- Gives a rubber lip seal its running surface on the output shaft of a gear unit, and holds the output bearing's inner ring against its shoulder.
- Datum: the bearing's front face.
- Shaft: 25 h5, ending at 5 mm. The sleeve must stay put on it without a thread or clip.
- Seal: for a 30 mm shaft, 4 mm wide, from 0.6 to 4.6 mm.
- Output gear: its back face stands at 5.2 mm and is pressed on afterwards, against the sleeve.
- 600 rpm for 10,000 h, greased inside, dust and water outside.
- 3,000 a year.

For 10,000 h the lip rubs on one narrow band at 0.94 m/s, with dust about, so the surface must be hard and ground. The ring is also stretched over the shaft for life, with a wall of only 2.5 mm. Case-hardened 16MnCr5 gives a hard skin over a core that stays tough.

The bore is 24.96 H6, which makes the fit 0.018 to 0.040 mm tight. The loosest pair grips with about 23 MPa and resists roughly 800 N endwise at a friction of 0.1. The tightest puts about 280 MPa of hoop stress in the ring. The gear then backs it.

At 5.2 mm long it reaches 0.2 mm past the shaft's seat, so the gear meets the sleeve and not the shaft's step.

It is turned from tube, hardened, then ground inside and out. The edges are broken by 0.3 mm, which starts it on the shaft. That is too little to lead the lip on: the front end is still 29.4 mm across, and a seal for a 30 mm shaft wants a lead-in from about 27.5 mm. So the seal is slid on over a greased, tapered cap that covers the sleeve's front edge, and the cap is taken off before the gear is pressed on.

CAD program (OpenSCAD, mm):

```openscad
// Seal sleeve. A hard skin on a tough core; the pressed gear backs it.

$fn = 96;

EDGE = 0.3;  // broken edges
OUTPUT_BEARING = [25, 41, 8];  // crossed rollers
OUTPUT_SEAL = [30, 37, 4];
SLEEVE_L = 5.2;
SLEEVE_PRESS = 0.04;  // press: its bore under the bearing's

SLEEVE_BORE = OUTPUT_BEARING[0] - SLEEVE_PRESS;

// The (radius, z) corners of a ring about Z, its four edges chamfered.
module half_section(outside, bore, length, c = EDGE) {
    ro = outside / 2;
    ri = bore / 2;
    polygon([
        [ri + c, 0],
        [ro - c, 0],
        [ro, c],
        [ro, length - c],
        [ro - c, length],
        [ri + c, length],
        [ri, length - c],
        [ri, c]
    ]);
}

module sleeve() {
    rotate_extrude()
        half_section(OUTPUT_SEAL[0], SLEEVE_BORE, SLEEVE_L);
}

sleeve();
```
